Live 400 V bars in an indoor distribution board need a see-through cover that also keeps ten cross straps at 18 mm pitch while breakers are pushed onto their ends from both sides. It rests on four posts with M4 threads at x = ±102, y = ±40 mm; from that datum plane (z = 0) the straps lie at x = ±9 to ±81, z = -12.1 to -10.6, and taper from 9 mm wide at y = ±64 to 5 mm at y = ±76. Their M5 screws, with 9.5 mm heads, sit at y = 35, 0 and -35 in turn from x = 81 downward and are tightened with the cover on. The bars run from x = -113 to a breaker at x = 150.5, and the side breakers come in to y = ±75 when one is changed. 1,200 a year.

I use clear flame-retardant polycarbonate, 2 mm thick, cut flat with a rule die and bent hot into a channel. The top is 262 mm long, so it covers the bars' ends and stops 3.5 mm from the breaker at x = 150.5.

The skirts do the locating. They are 19 mm deep overall, reach past the straps, and have a slot 7.2 mm wide for each one. A strap is at most 6.7 mm wide there, so it can shift only about a quarter of a millimetre each way. The slots' mouths are rounded 3 mm to lead the straps in. Outside, the channel is 146 mm wide, which leaves 2 mm to a breaker on its way out.

Ten 8 mm holes stand over the strap screws. A driver passes, but the 9.5 mm heads can't come out. The four post holes are 5.5 mm for M4, which lets the skirts settle on the straps before the cover is tightened.

The part in CadQuery (millimetres):

```python
"""Bar shroud. Clear cover. Its skirts are combs that hold both ends of each strap at the breakers' pitch. Origin: underside, middle of its length.

The middle of the four posts, x = 0 in the brief, is at x = -16 here. ROW_X and SHROUD_X are where the posts' middle and the cover's lie in the board.
"""

import cadquery as cq

WAYS = 10
POLE = 18
ROW_X = -146
POLE_XS = [ROW_X + POLE * ((WAYS - 1) / 2 - k) for k in range(WAYS)]
PHASE_PITCH = 35
PHASE_YS = (PHASE_PITCH, 0, -PHASE_PITCH)
SUPPORT_PITCH = 102
POST_PITCH = 80
SHROUD_L, SHROUD_W, SHROUD_T, SHROUD_X = 262, 146, 2, -130
SKIRT_H, SKIRT_R, SKIRT_SLOT, SKIRT_LEAD = 19, 2, (7.2, 9), 3  # a slot for each strap: wide, deep
TORQUE_HOLE = 8  # over each strap's screw
CLEARANCE = {3: 3.4, 4: 4.5, 5: 5.5, 6: 6.6, 8: 9}

STRAP_SCREWS = [(x, PHASE_YS[k % 3]) for k, x in enumerate(POLE_XS)]

channel = (
    cq.Workplane("XY", origin=(0, 0, SHROUD_T - SKIRT_H))
    .box(SHROUD_L, SHROUD_W, SKIRT_H, centered=(True, True, False))
    .edges("|X and >Z")
    .fillet(SKIRT_R + SHROUD_T)
    .faces("<Z or <X or >X")
    .shell(-SHROUD_T)
)
slots = (
    cq.Workplane("XY", origin=(-SHROUD_X, 0, SHROUD_T - SKIRT_H))
    .pushPoints([(x, 0) for x in POLE_XS])
    .box(SKIRT_SLOT[0], SHROUD_W, 2 * SKIRT_SLOT[1])
    .edges("|Y")
    .fillet(SHROUD_T / 2)
)
shroud = (
    channel.cut(slots)
    .edges("|Y")
    .edges("<Z")
    .fillet(SKIRT_LEAD)
    .faces(">Z")
    .workplane(origin=(ROW_X - SHROUD_X, 0, 0))
    .rarray(2 * SUPPORT_PITCH, POST_PITCH, 2, 2)
    .hole(CLEARANCE[5])
    .faces(">Z")
    .workplane(origin=(-SHROUD_X, 0, 0))
    .pushPoints(STRAP_SCREWS)
    .hole(TORQUE_HOLE)
)

result = shroud
```
